The motors on a robot's arm sit in plastic sleeves that are open at one end. This part closes the sleeve and stops it from rattling on the motor.

- Sleeve: 52 × 42 mm inside, walls 4 mm, outer corners of 3 mm radius.
- Motor: 40 mm diameter, in the middle of the sleeve. It ends 2 mm inside the mouth.
- A 16 mm plug reaches the motor through the middle of one 52 mm wide wall, 17 mm from the mouth. Keep its way free.
- One 42 mm wide wall has four 3.4 mm holes, 14 and 60 mm from the mouth and 14 mm to each side of its middle.
- Knocks from doorways and steps; rain.
- Must come off with a screwdriver.
- Quantity: 90 a year.

Closing the end takes only a 60 × 50 mm plate, 4 mm thick, with its outer edge chamfered 1.5 mm against knocks. Steadying the sleeve takes more. Two saddles grow from the plate into the spaces beside the motor, hollowed to a radius of 20.3 mm, which leaves 0.3 mm round it. With that play alone the sleeve would still rattle, so each hollow gets a strip of self-adhesive foam, 0.5 mm thick, 6 mm wide and 30 mm long, 3 mm from the plate. The gap squeezes it by 40%. The saddles stand about 30 mm apart, so the 16 mm plug passes between them.

The saddle behind the drilled wall is 70 mm long, because it has to reach the holes 60 mm in. It takes four 2.9 × 13 mm tapping screws in 2.2 mm pilot holes. At 14 mm to each side the motor curves away, and the saddle is a full 11 mm deep there, enough for the 9 mm of each screw that passes the wall. Screws of the next length, 16 mm, would touch the motor. The opposite saddle is only 10 mm long.

Hollowed saddles on a thin plate suit sintered PA12: no mould, no draft, and 90 a year fit in a few builds. Paint finishes it, and the foam goes in last.

CAD program (build123d, mm):

```python
"""Cover cap. x runs along the motor, out of the sleeve, whose mouth is at x = 174; the motor's axis is at y = 24, z = 20.
The sleeve's drilled wall is toward +y, and the plug comes in from +z."""

from build123d import *

def grid(xs, ys):
    return [(x, y) for x in xs for y in ys]


CASE_R = 42
CASE_T = 40
CASE_TOP = 50
WORM_Y = 24
SERVO_D = 40
SERVO_L = 130
COVER_WALL = 4
COVER_ROOM = 1
COVER_END = CASE_R + SERVO_L + 2 * COVER_ROOM + COVER_WALL
END_CAP_SCREWS, SADDLES, SADDLE_GAP = grid((COVER_END - 18, COVER_END - 64), (6, 34)), (70, 10), 15  # the cap's two saddles steady the cover on the motor
TOP = (Align.CENTER, Align.CENTER, Align.MAX)


def frame(origin, z, x=None):
    return Location(Plane(origin, x_dir=x, z_dir=z))


def bore(mouths, d, depth, lead_in=0):
    with Locations(*mouths):
        Cylinder(d / 2, depth, align=TOP, mode=Mode.SUBTRACT)
        if lead_in:
            Cone(d / 2, d / 2 + lead_in, lead_in, align=TOP, mode=Mode.SUBTRACT)


WORM_Z = CASE_T / 2
COVER_INSIDE = (2 * (CASE_TOP - WORM_Y), CASE_T + 2 * COVER_ROOM)


def across_cover(x):
    return Plane((x, WORM_Y, WORM_Z), x_dir=(0, 1, 0), z_dir=(1, 0, 0))


def on_cover(places, depth=0):
    return [frame((x, CASE_TOP + COVER_WALL - depth, z), (0, 1, 0)) for x, z in places]


PILOT_D = 2.2

seam, reach = across_cover(COVER_END - COVER_WALL), COVER_INSIDE[0] / 2 - SADDLE_GAP
with BuildPart() as cap:
    with BuildSketch(seam):
        RectangleRounded(*(size + 2 * COVER_WALL for size in COVER_INSIDE), 3)
    extrude(amount=COVER_WALL)
    chamfer(cap.faces().sort_by(Axis.X)[-1].edges(), 1.5)
    for side, length, play in zip((1, -1), SADDLES, (0, 0.3)):
        with BuildSketch(seam):
            with Locations((side * (SADDLE_GAP + reach / 2 - play), 0)):
                RectangleRounded(reach, COVER_INSIDE[1] - 0.6, 1)
            Circle(SERVO_D / 2 + 0.3, mode=Mode.SUBTRACT)  # a strip of 0.5 mm foam, stuck in each hollow, takes up this play
        extrude(amount=-length)
    bore(on_cover(END_CAP_SCREWS, COVER_WALL), PILOT_D, reach)

result = cap.part
```
